This rod must turn 90° clockwise, seen from its head, at constant height, then be pulled down 5 mm with 1,056 N. All heights are from its tail, which runs in a 16.06 mm piston bore. Two parallel 4 mm rollers, centres 5.5 mm either side of the axis, start at 17.8 mm and travel straight down 12 mm for the turn; they also need 1.2 mm of travel without turning at each end, and 0.7 mm of spare at the top. Two opposed fixed noses, 3.2 mm square with tips 6.3 mm from the axis, stand at 30 mm, 45° clockwise from the line through the rollers' centres, and a 16 mm bush starts at 38.5 mm. At 78.5 mm a 4 mm cross pin, square to the noses at the start and held by clips 11.1 mm apart, carries a 4.8 mm thick rocker that reaches 3.85 mm below it; with one tip loaded the pin lifts with 3.7 kN. The head passes a 16 mm seal. Build 4,000 yearly.

Rollers, noses, bush and seal all run on this piece, so it is 16MnCr5, case hardened all over, ground and blackened. It is turned to 85 mm and milled; each cam face and its keyway are cut in one holding, because their angle to each other decides whether the noses find the keyways.

Two twisted flats of 48 mm lead give 90° in 12 mm. Straight dwells end them, and rounded shoulders at the foot take the pull. The rollers bear on the flats 5.6 mm either side of the middle: measured from the surface that a roller sweeps, the flats are 0.1 mm hollow between these crests, and beyond them they fall by up to 0.04 mm, which keeps the rollers off their edges.

A ring groove 3.35 mm wide holds the height during the turn. Two keyways, 3.45 mm wide with rounded mouths, run up from it for the 5 mm stroke and stop where the bush starts.

The fork is part of the rod, so no thread sets its direction. Its head is 12 mm across, with a 5 mm slot, 3 mm cheeks and a floor 4 mm below the pin, on which the rocker can land. Flats at the tail let air past.

The part in FreeCAD (millimetres):

```python
"""Rod. From its tail: the two cam faces, the ring groove with its keyways, the plain length that bush and seal run on, and the fork.

The solid starts at its tail, but names that end in _Z, and heights in the cam functions, count from the cylinder's rear face, 27 mm below the tail.
"""

from math import cos, radians, sin, sqrt, tan
import FreeCAD as App
import Part
from FreeCAD import Vector

SWING = 90
CLAMP_STROKE = 5
SWING_STROKE, DWELL = 12, 1.2  # piston travel that makes the swing, and that it runs on at each end of it
LEAD = SWING_STROKE * 360 / SWING
OVERRUN = 0.7  # spare room past each end of the stroke
SLIP = 0.04
HARD_SLIP = 0.1
EDGE = 0.3
LEAD_IN = 20  # degrees, where the rod's tail enters the piston
REAR_STEP_Z = 8.5
FRONT_STEP_Z = 51.5
POCKET_R = 1.5
ROD_D = 16
DIAGONAL = 45  # degrees from the noses round to the rollers
SIDES = (0, 180)
TRACK_Z = 57
KEY_W = 3.2
KEY_R = 0.25
BUMPER_PROUD = 0.5
CUP_L = 4.5
LOWEST_Z = REAR_STEP_Z + BUMPER_PROUD - CUP_L
PISTON_Z = LOWEST_Z + CLAMP_STROKE + DWELL + SWING_STROKE
PISTON_L = FRONT_STEP_Z - BUMPER_PROUD - DWELL - PISTON_Z
FOLLOWER_D = 4
FOLLOWER_X = 5.5
FOLLOWER_AT = PISTON_L - 5
FOLLOWER_Z = PISTON_Z + FOLLOWER_AT
ROD_TAIL_Z, SHOULDER_Z, ROD_TOP_Z = 27, 100, 112
ROD_L = ROD_TOP_Z - ROD_TAIL_Z
TAIL_LEAD, VENT_FLATS = 0.8, 14.6  # two flats let air past the tail
CAM_PLAY, CAM_CROWN, CAM_BEARS_AT = 0.05, 0.1, 5.6
CAM_LOW_Z, CAM_HIGH_Z = FOLLOWER_Z - SWING_STROKE - DWELL, FOLLOWER_Z + DWELL + OVERRUN  # of a roller's centre
TRACK_W, TRACK_FLOOR_D, TRACK_R = KEY_W + 0.15, 11.4, 0.5  # ring groove
KEYWAY_W, KEYWAY_FLOOR = KEY_W + 0.25, 5.8  # wider than the play that the dwell leaves
KEYWAY_L = CLAMP_STROKE + OVERRUN + KEY_W / 2 + POCKET_R - KEY_R  # from the middle of the ring groove
HEAD_D, HEAD_FLATS, HEAD_BLEND, FORK_W, FORK_FLOOR_Z, FORK_R = 12, 11, 1, 5, 101.5, 0.5
NECK_Z = SHOULDER_Z + (ROD_D - SLIP - HEAD_D) / 2
PIVOT_Z = 105.5
PIVOT_D = 4
PIVOT_HOLE = PIVOT_D + HARD_SLIP


def lead_in(length):
    """How far a lead-in of that length stands off the diameter, a side."""
    return length * tan(radians(LEAD_IN))


def half_section(points):
    """Half of a round piece's section, from (radius, height) corners."""
    corners = [Vector(0, radius, height) for radius, height in points]
    return Part.Face(Part.makePolygon(corners + corners[:1]))


def radial(side, z, r):
    """Looks away from the axis, at that angle, height and radius; its x points down."""
    turn = App.Placement(Vector(0, 0, z), App.Rotation(Vector(0, 0, 1), side))
    return turn * App.Placement(Vector(r, 0, 0), App.Rotation(Vector(0, 1, 0), 90))


def gland(r, start, width, floor_d):
    """Corners of a groove in a round face of radius r, going up."""
    return [(r, start), (floor_d / 2, start), (floor_d / 2, start + width), (r, start + width)]


def cam_angle(z, eased=False):
    """How far round the rod a roller stands when its centre is at that height: a left-hand helix between two dwells.
    Eased, the two corners are rounded; a cam face clears both paths, so it has no edge for the roller to ride over."""
    def ramp(run):
        return (run + DWELL) ** 2 / (4 * DWELL) if eased and abs(run) < DWELL else max(run, 0)

    down = FOLLOWER_Z - z
    return DIAGONAL + (ramp(down) - ramp(down - SWING_STROKE)) * 360 / LEAD


def cam_offset(across):
    """From the rod's axis to the centre of a ball of the roller's size that lies on the cam face, so far from its middle."""
    return FOLLOWER_X - CAM_PLAY - CAM_CROWN * (1 - (across / CAM_BEARS_AT) ** 2) ** 2


def cam_tool():
    """The room that a roller sweeps out of the rod: a twisted flat, which runs out into a rounded shoulder at each end."""
    r, half, outside, steps, stations = FOLLOWER_D / 2, ROD_D / 2, ROD_D / 2 + 1, 30, 20
    rise = (CAM_HIGH_Z - CAM_LOW_Z) / steps
    path = [(z, cam_angle(z, eased)) for k in range(steps * stations + 1) for z in [CAM_LOW_Z + k * rise / stations] for eased in (False, True)]

    def face(z, across):
        turns = [(sqrt(r ** 2 - (z - at) ** 2), radians(angle - cam_angle(z, True))) for at, angle in path if abs(z - at) < r]
        return min((cam_offset(across * cos(turn) - (FOLLOWER_X - reach) * sin(turn)) - reach - across * sin(turn)) / cos(turn) for reach, turn in turns)

    run_out = [r * sin(radians(angle)) for angle in (16, 32, 48, 64, 82)]
    levels = [*(CAM_LOW_Z - z for z in reversed(run_out)), *(CAM_LOW_Z + k * rise for k in range(steps + 1)), *(CAM_HIGH_Z + z for z in run_out)]
    sections = []
    for z in levels:
        points = [Vector(face(z, across), across, 0) for across in range(-round(half), round(half) + 1)]
        edge = Part.BSplineCurve()
        edge.interpolate(points)
        back = Part.makePolygon([points[-1], Vector(outside, half, 0), Vector(outside, -half, 0), points[0]])
        section = Part.Wire([edge.toShape(), *back.Edges])
        section.Placement = App.Placement(Vector(0, 0, z - ROD_TAIL_Z), App.Rotation(Vector(0, 0, 1), cam_angle(z, True)))
        sections.append(section)
    return Part.makeLoft(sections, True, False, False, 8)


def keyway_tool():
    """The shape of a keyway, from its floor outward; it runs along -x from the middle of the ring groove, and its mouth is rounded."""
    keyway = Part.makeBox(KEYWAY_L, KEYWAY_W, ROD_D / 2, Vector(-KEYWAY_L, -KEYWAY_W / 2, 0))
    mouth = Part.makeBox(TRACK_W / 2, 2 * KEYWAY_W, ROD_D / 2, Vector(-TRACK_W / 2, -KEYWAY_W, 0))
    keyway = keyway.fuse(mouth).removeSplitter()
    keyway = keyway.makeFillet(KEY_R, [e for e in keyway.Edges if e.BoundBox.ZLength > ROD_D / 4
                                       and abs(e.CenterOfMass.x + TRACK_W / 2) < 0.01 and abs(e.CenterOfMass.y) < KEYWAY_W - 0.01])
    keyway = keyway.makeFillet(POCKET_R, [e for e in keyway.Edges if e.BoundBox.ZLength > ROD_D / 4
                                          and e.CenterOfMass.x < 0.01 - KEYWAY_L])
    floor = [e for e in keyway.Edges if e.CenterOfMass.z < 0.01]
    return keyway.makeFillet(TRACK_R, [e for e in floor if e.CenterOfMass.x < 0.01 - TRACK_W / 2])


r, neck = (ROD_D - SLIP) / 2, HEAD_D / 2
track, shoulder, cone, floor, pivot = (z - ROD_TAIL_Z for z in (TRACK_Z, SHOULDER_Z, NECK_Z, FORK_FLOOR_Z, PIVOT_Z))
cam, keyway = cam_tool(), keyway_tool()

rod = half_section([(0, 0), (r - lead_in(TAIL_LEAD), 0), (r, TAIL_LEAD), *gland(r, track - TRACK_W / 2, TRACK_W, TRACK_FLOOR_D),
                    (r, shoulder), (neck, cone), (neck, ROD_L - EDGE), (neck - EDGE, ROD_L), (0, ROD_L)]).revolve(Vector(0, 0, 0), Vector(0, 0, 1), 360)
rod = rod.makeFillet(HEAD_BLEND, [e for e in rod.Edges if isinstance(e.Curve, Part.Circle)
                                  and shoulder - 0.01 < e.CenterOfMass.z < cone + 0.01])
rod = rod.makeFillet(TRACK_R, [e for e in rod.Edges if isinstance(e.Curve, Part.Circle)
                               and e.Curve.Radius < r - 1 and abs(e.CenterOfMass.z - track) < TRACK_W])

for side in SIDES:
    rod = rod.cut(cam.rotated(Vector(0, 0, 0), Vector(0, 0, 1), side))
    rod = rod.cut(keyway.transformed(radial(side + SWING, track, KEYWAY_FLOOR).toMatrix()))

for y in (-VENT_FLATS / 2 - r, VENT_FLATS / 2):
    rod = rod.cut(Part.makeBox(ROD_D, r, CAM_LOW_Z - ROD_TAIL_Z, Vector(-ROD_D / 2, y, 0)))

# the slot, and flats for the clips
slot = Part.makeBox(ROD_D, FORK_W, ROD_L, Vector(-ROD_D / 2, -FORK_W / 2, floor))
slot = slot.makeFillet(FORK_R, [e for e in slot.Edges if abs(e.Length - ROD_D) < 0.01])
for k in (-1, 0, 1):
    rod = rod.cut(slot.translated(Vector(0, k * (HEAD_FLATS + FORK_W) / 2, 0)))

rod = rod.cut(Part.makeCylinder(PIVOT_HOLE / 2, ROD_D, Vector(0, -ROD_D / 2, pivot), Vector(0, 1, 0)))

result = rod.removeSplitter()
Part.show(result)
```
